A left-handed mecanum wheel closes with this half, on the car's side. Take the axle as z, toward the car, with z = 0 at the joint to the outer half.

Nine rollers are already held in the outer half, 40° apart, centred 24.2 mm from the axle at z = 0; the first is on +x, its axis along (0,−1,1). Each is 11.6 mm thick, 9.2 at the ends, with a 23.4 mm sleeve on a 2 × 28 pin. The free pin ends may stand 0.7 mm off. The floor is at radius 30, and play and squash take up to 1 mm.

At radius 13.7 the outer half has 2.2 × 2 pegs at 36° and 180°, and pilots every 72° from 0° for 2 × 8 tapping screws with 3.8 mm heads, which need 6 mm of bite. The drive arrives by a hexagon, 7.0 across flats at z = 6.7, narrowing 0.6° a side toward z = 0, with a 9 mm round shank behind. It stalls at 80 N mm. An axle screw pulls the outer half against the hexagon's end at z = 0. The gear motor's screw heads begin at z = 17.3. Yearly need: 40,000.

The hard part is closing the wheel over nine loose pin ends at once. The pin slots are therefore 2.1 mm wide, 0.1 mm of play, and open toward the joint in funnels that flare 20° a side and gather a pin 0.7 mm off. Nine lobes carry them, out to 28.7 mm, so 0.3 mm remains over the floor after the 1 mm allowance.

It is an ABS moulding. The web is 1.8 mm thick, and posts run from it to the joint for screws and pegs. The screw heads sink to z = 2, which gives an 8 mm screw its 6 mm of bite.

The hexagonal socket has the hexagon's own taper and is 0.04 mm tight, so the axle screw draws it home without slack. Stall torque on six faces, 6.5 mm long, presses with only about 1.5 MPa at the corners. The socket stops at z = 6.5, before the shank's shoulder at 6.7, so the shoulder cannot hold the wheel off. Beyond it a 9.3 mm bore clears the shank. The part ends near z = 13, well short of the motor.

The model, in CadQuery:

```python
"""Inner hub left hand."""

import math
import cadquery as cq

M2_HOLE = 2.4
WHEEL_R = 30
WHEEL_HALF = 13
ROLLERS = 9
ROLLER_ANGLE = 45
ROLLER_D = 11.6
ROLLER_END_D = 9.2
ROLLER_CIRCLE = WHEEL_R - ROLLER_D / 2
CORE_L = 23.4
PIN_D = 2
PIN_L = 28
PIN_PLAY = 0.1  # in the inner hub half
PIN_END_PLAY = 0.15  # at each end
SEAT_THROAT = 8.3  # where a pin's seat begins to flare
SEAT_FLARE = 20  # degrees
ROLLER_SEAT = CORE_L / 2 + 0.2  # from a roller's middle to the face of a lobe
CREST_R = 17.3
FLANGE_BORE_R = 17.1
FLANGE_UNDER = 9.2
FLANGE_PARTING = 10
LOBE_R = WHEEL_R - 1.3  # the rollers' play, the treads' squash and the wheel's camber take 1 of it at most
LOBE = [(0, 24.9, 0.08), (5.5, 24, 0), (9.5, 23.8, 0), (12, 24.9, 0.25), (14.3, 27.1, 0.75), (17.5, 28.3, 0.97), (22, LOBE_R, 1), (26.5, 28.45, 0.97), (30.5, 27.5, 0.68), (35, 26, 0.25)]  # degrees past the roller, reach, swell
LOBE_CROWN = 2.3  # how much fuller than the flange a lobe is outside
LOBE_BELLY = 7  # and inside, where it takes the pin
LOBE_CORING = (22, 29.5)  # radius and degrees of the hollow under a lobe
DRUM_R = 16.1
HUB_WALL = 1.8
HUB_FILLET = 0.6
HUB_SCREWS = 5
HUB_SCREW_CIRCLE = 13.7
HUB_SCREW_SEAT = 2
HUB_PEGS = (36, 180)  # degrees: the halves go together one way only
HUB_PEG_D = 2.2
INNER_RECESS_R = 16.4
INNER_RECESS_Z = 9.7
COUPLING_D = 9
COUPLING_AF = 7
COUPLING_GRIP = 0.04  # a push fit of the hexagon in its socket, so that the wheel has no lost motion
COUPLING_TAPER = 0.6  # degrees, of the hexagon and of its socket: the wheel screw draws them together
MOULDED_PLAY = 0.25  # between two moulded pieces
COUPLING_HEX_L = 6.7


def polar(radius, degrees):
    return radius * math.cos(math.radians(degrees)), radius * math.sin(math.radians(degrees))


def placed(points, shape):
    """A copy of shape at each of the points on a workplane."""
    return points.eachpoint(lambda loc: shape.moved(loc))


def roller_plane(along=0):
    """Square to the first roller's axis of a right-handed wheel, so far along from the roller's middle."""
    y, z = polar(1, ROLLER_ANGLE)
    return cq.Plane((ROLLER_CIRCLE, along * y, along * z), (1, 0, 0), (0, y, z))


def flange_ring(sweep):
    """One contour of the flange: sweep 0 is the crest, 90 the rim and 180 the root of its underside."""
    rise, share = polar(1, sweep)
    if rise > 0:
        plain, extra = WHEEL_HALF - FLANGE_PARTING - 0.6 * share, LOBE_CROWN * share ** 2
    else:
        plain, extra = FLANGE_PARTING - FLANGE_UNDER, LOBE_BELLY * math.sin(share * math.pi / 2) ** 2
    turns = [(angle + k * 360 / ROLLERS, reach, swell) for k in range(ROLLERS) for angle, reach, swell in LOBE]
    points = [cq.Vector(*polar(CREST_R + share * (reach - CREST_R), angle), FLANGE_PARTING + rise * (plain + extra * swell)) for angle, reach, swell in turns]
    return cq.Wire.assembleEdges([cq.Edge.makeSpline(points, periodic=True, parameters=[t[0] for t in turns] + [360])])


def roller_arch(along, radius):
    """An arch over the roller, open and flared toward the middle of the wheel."""
    (x, y), flare, depth = polar(radius, 8), 1.1, 8
    return (
        cq.Workplane(roller_plane(along))
        .moveTo(x, -y)
        .threePointArc((0, -radius), (-x, -y))
        .lineTo(-x - flare, depth - y)
        .lineTo(x + flare, depth - y)
        .close()
        .val()
    )


def roller_pocket():
    """Room for one roller's end."""
    return cq.Solid.makeLoft([roller_arch(ROLLER_SEAT, ROLLER_END_D / 2 + 0.5), roller_arch(3, ROLLER_D / 2 + 0.9)])


def pin_seat(width):
    """The slot that holds a pin's end. Toward the other hub half it opens as a funnel, which gathers a pin that stands 0.7 off"""
    half, end, depth = width / 2, PIN_L / 2 + PIN_END_PLAY, 4
    tip = roller_plane(end).toWorldCoords((0, half))
    flare = depth * math.tan(math.radians(SEAT_FLARE))

    def plan(z, wider=0):
        x, y, radius = half + wider, tip.y + wider, 0.7 + wider
        return (
            cq.Workplane("XY", origin=(ROLLER_CIRCLE, 0, z))
            .moveTo(-x, 0)
            .lineTo(x, 0)
            .lineTo(x, y - radius)
            .tangentArcPoint((x - radius, y), relative=False)
            .lineTo(-x + radius, y)
            .tangentArcPoint((-x, y - radius), relative=False)
            .close()
            .val()
        )

    funnel = cq.Solid.makeLoft([plan(WHEEL_HALF), plan(SEAT_THROAT), plan(SEAT_THROAT - depth, flare)], True)
    # the floor lies along the pin, and the end square to it
    room = (
        cq.Workplane(roller_plane(ROLLER_SEAT - 3))
        .moveTo(0, 2.5 * PIN_D)
        .rect(4 * PIN_D, 6 * PIN_D)
        .extrude(end - ROLLER_SEAT + 3)
    )
    return cq.Workplane(obj=funnel).intersect(room).val()


def lobed_flange(seat_width):
    """The ring of lobes that both hub halves carry."""
    rollers = cq.Workplane("XY").polarArray(0, 0, 360, ROLLERS)
    corings = cq.Workplane("XY").polarArray(LOBE_CORING[0], LOBE_CORING[1], 360, ROLLERS)
    coring = cq.Solid.makeCone(1.7, 1.4, 7, cq.Vector(0, 0, FLANGE_PARTING - 0.1 - 7))
    return (
        cq.Workplane(obj=cq.Solid.makeLoft([flange_ring(sweep) for sweep in range(0, 181, 12)]))
        .cut(cq.Workplane("XY").circle(FLANGE_BORE_R).extrude(2 * WHEEL_HALF))
        .cut(placed(rollers, roller_pocket()))
        .cut(placed(corings, coring))
        .cut(placed(rollers, pin_seat(seat_width)))
    )


def make_inner_hub_right_hand():
    floor, hex_end, bore, lead = INNER_RECESS_Z - HUB_WALL, COUPLING_HEX_L - 0.2, COUPLING_D / 2 + 0.15, 0.4
    drum = [(0, 0), (6, 0), (6.2, floor), (DRUM_R - HUB_WALL - 0.15, floor), (DRUM_R - HUB_WALL, 0), (DRUM_R, 0), (DRUM_R + 0.15, floor - 1), (FLANGE_BORE_R, floor - 0.3), (FLANGE_BORE_R, WHEEL_HALF)]
    recess = [(INNER_RECESS_R, WHEEL_HALF - lead), (INNER_RECESS_R - 0.3, INNER_RECESS_Z), (bore + lead, INNER_RECESS_Z), (bore + 0.05, INNER_RECESS_Z - lead), (bore, hex_end), (0, hex_end)]
    screws = cq.Workplane("XY").polarArray(HUB_SCREW_CIRCLE, 0, 360, HUB_SCREWS)
    pegs = cq.Workplane("XY").pushPoints([polar(HUB_SCREW_CIRCLE, -angle) for angle in HUB_PEGS])
    peg_hole_r = (HUB_PEG_D + MOULDED_PLAY) / 2

    hub = (
        cq.Workplane("XZ")
        .polyline(drum + recess)
        .close()
        .revolve(360, (0, 0, 0), (0, 1, 0))
        .edges(cq.selectors.BoxSelector((-DRUM_R, -DRUM_R, floor - 0.1), (DRUM_R, DRUM_R, floor + 0.1), boundingbox=True))
        .fillet(HUB_FILLET)
        .union(placed(screws, cq.Solid.makeCone(3.05, 3.2, floor + 0.5)))
        .union(placed(pegs, cq.Solid.makeCone(2.2, 2.4, floor + 0.5)))
        .cut(placed(pegs, cq.Solid.makeCone(peg_hole_r + 0.02, peg_hole_r - 0.06, floor - 1)))
    )

    # takes the coupling's hexagon
    socket = (
        cq.Workplane("XY", origin=(0, 0, hex_end))
        .polygon(6, (COUPLING_AF - COUPLING_GRIP) / math.cos(math.radians(30)))
        .extrude(-hex_end, taper=COUPLING_TAPER)
    )
    rim = 0.6 * COUPLING_AF  # between the hexagon's corners and the bore
    hub = (
        hub.cut(socket)
        .edges(cq.selectors.BoxSelector((-rim, -rim, hex_end - 0.1), (rim, rim, hex_end + 0.1), boundingbox=True))
        .chamfer(0.3)
    )

    screw_seat = cq.Solid.makeCone(2.05, 2.2, INNER_RECESS_Z - HUB_SCREW_SEAT, cq.Vector(0, 0, HUB_SCREW_SEAT))
    return (
        hub.cut(screws.circle(M2_HOLE / 2).extrude(WHEEL_HALF))
        .cut(placed(screws, screw_seat))
        .union(lobed_flange(PIN_D + PIN_PLAY))
    )


result = make_inner_hub_right_hand().mirror("XZ")
```
